- Job: props the wing of a mounting plate against the side of a portal beam. A robot arm hangs from the plate.
- Yearly need: 800.
- Datum: the line where the beam's side meets the plate's top face.
- The beam is a 250 mm square tube with R16 corners, welded to the plate along the datum.
- The plate is 28 mm thick and reaches 175 mm out from the beam.
- At two of the four places an M16 thread runs through the plate, 25 mm out from the beam and 6 mm to one side of this part's mid-plane. It is cut after welding and must stay free of weld and heat.
- Worst load: 11 kN on that screw, up or down, reversing.
- Used indoors, in metal dust.

The awkward neighbour is the M16 thread, which lies almost under the part. The rib therefore bridges it. Its heel is cut off by 50 × 50 mm, so the weld on the plate starts 17 mm beyond the hole's edge. The same cut clears the beam's rounded corner and its weld to the plate.

It is laser-cut from 12 mm S235, which welds to both neighbours, and tumbled to take the burr off before painting. All four are alike, though only two stand over a thread.

The height of 232 mm ends just below the beam's upper corner, where the flat stops at 234. The reach of 120 mm leaves a 70 mm weld on the plate. With the load taken at the middle of that weld, stress at the beam is 11,000 × 85 / (12 × 182² / 6) ≈ 14 MPa. The 8 mm blunt tips survive welding.

The model, in build123d:

```python
"""Middle rib."""

from build123d import *

Z = Vector(0, 0, 1)


def flat(sketch, thickness):
    with BuildPart() as piece:
        extrude(sketch, thickness, dir=Z)
    return piece.part


RIB_T = 12
MIDDLE_RIB = (120, 232)
MIDDLE_SNIPE = 50  # the ribs bridge the base bolts' threads, so that no weld comes near them


def plate_of(points, thickness):
    with BuildSketch() as blank:
        Polygon(*points, align=None)
    return flat(blank.sketch, thickness)


size = MIDDLE_RIB
thickness = RIB_T
land = 8
snipe = MIDDLE_SNIPE

heel = snipe or land

result = plate_of([(heel, 0), (size[0], 0), (size[0], land), (land, size[1]), (0, size[1]), (0, heel)], thickness)
```
